A small underwater crawler runs on one track a side over tiles, liner and concrete. 60,000 tracks a year.

Datum: hull side z = 0, outward positive; radii from the wheel axles.

- Two equal wheels, 312 mm apart, fixed centres.
- Each wheel has 50 teeth from z = 2 to 34.5: root radius 78.2, tip radius 82.5, 5.2 mm wide at the root and 3 mm at the tip. Beyond z = 34.5 the rim is solid to the tip radius.
- Between the wheels, a fixed panel reaches to 78 mm above and below the axle line.
- The rear wheel drives with 3.5 N m, 7 N m at peak. The front wheel must be driven by the track.
- The machine weighs 112 N on land, and next to nothing in water.
- It goes on together with its wheels, without adjustment later.
- Chlorinated water, sun; no marks on liners.

With fixed centres and no adjustment, the belt has to supply its own tension, so it is an elastic loop of TPU, 85 Shore A, injected in one piece without a joint.

The belt is 39.5 mm wide and 4 mm thick. It is moulded 12.6 mm short on 1,152 mm. At a modulus near 28 MPa that gives 0.0109 × 158 × 28 = 48 N in each run. The slack run of a new belt stays tight up to 96 N of drive, and the rated pull is 3.5/0.084 = 42 N. Drawing the wheels apart to put a new belt on takes 2 × 48 = 96 N.

TPU that is kept stretched loses up to half of its pull in time. That leaves 24 N in each run, so the slack run stays tight up to 48 N of drive even when aged. A belt moulded only 6.3 mm short would keep 12 N and go loose at 24 N of drive, well below the rated pull. At peak torque the pull is 7/0.084 = 83 N and an aged belt goes loose, so tooth skipping has to be tested, on new belts and on aged ones.

There are 109 lugs inside, at 10.5 mm pitch, which the stretch makes 10.6. As moulded they reach in to a radius of 77.5. On the wheels the belt rests on the tips of the teeth, 2 mm further out, so the lugs reach in to 79.5 and clear the panel by 1.5 mm. They end at z = 34, so the wheel's solid rim keeps the track from walking off.

Outside, a rib 2.5 mm high stands over each lug. The ribs' outer 6 mm are bevelled.

The model, in CadQuery:

```python
"""Track."""

import math
import cadquery as cq

AXLE_Y = 156
TRACK_Z = (1.5, 41)
TRACK_TEETH, WHEEL_TEETH = 109, 50
RIB_R, BELT_R, BELT_IN_R, LUG_R, NEUTRAL_R = 87, 84.5, 82.5, 77.5, 83  # as moulded, but BELT_IN_R is where the belt rests on the wheels' teeth
TRACK_PULL = 2  # the belt is so much tighter than the wheels' teeth, which stretches it with about 48 N, and half of that when aged
REAR_TURN = 8.5
WHEEL_Z = (2, 36.5)
TEETH_END = 34.5  # beyond it the wheel's rim is a flange that keeps the track on


def track_places():
    """Where each rib stands on the belt's neutral line, and the way it points."""
    half_turn, run = math.pi * NEUTRAL_R, 2 * AXLE_Y
    pitch, places = 2 * (half_turn + run) / TRACK_TEETH, []
    first = math.radians(90 + REAR_TURN % (360 / WHEEL_TEETH) + 180 / WHEEL_TEETH) * NEUTRAL_R
    for k in range(TRACK_TEETH):
        lap, along = divmod((first + k * pitch) % (2 * (half_turn + run)), half_turn + run)
        angle = 90 + math.degrees(min(along, half_turn) / NEUTRAL_R)
        x = -AXLE_Y + max(along - half_turn, 0)
        places.append(cq.Location((0, 0, 0), (0, 0, 1), 180 * lap) * cq.Location((x, 0, 0), (0, 0, 1), angle))
    return places


def around_track(shape):
    """The shape repeated at every rib's place."""
    return cq.Workplane("XY").pushPoints(track_places()).eachpoint(lambda place: shape.moved(place))


def slot(workplane, radius):
    """A slot around both axles."""
    return workplane.slot2D(2 * AXLE_Y + 2 * radius, 2 * radius)


inner, outer = TRACK_Z
belt = slot(slot(cq.Workplane("XY", origin=(0, 0, inner)), BELT_R), BELT_IN_R - TRACK_PULL).extrude(outer - inner)
rib = (
    cq.Workplane("XY", origin=(0, 0, inner))
    .polyline([(BELT_R - 1, -3.7), (RIB_R, -3), (RIB_R, 3), (BELT_R - 1, 3.7)])
    .close()
    .extrude(outer - inner)
)

bevel_foot = slot(cq.Workplane("XY", origin=(0, 0, inner)), RIB_R + (outer - inner - 6) / 2.6)
bevel = slot(bevel_foot.workplane(offset=outer - inner), BELT_R + 0.2).loft(ruled=True)

lug = (
    cq.Workplane("XY", origin=(0, 0, WHEEL_Z[0] + 1))
    .polyline([
        (LUG_R, -1.4),
        (BELT_IN_R - TRACK_PULL + 1.5, -2.6),
        (BELT_IN_R - TRACK_PULL + 1.5, 2.6),
        (LUG_R, 1.4),
    ])
    .close()
    .extrude(TEETH_END - WHEEL_Z[0] - 1.5)
)

result = (
    belt.union(around_track(rib.val()))
    .intersect(bevel)  # bevels the ribs' outer ends
    .union(around_track(lug.val()))
)
```
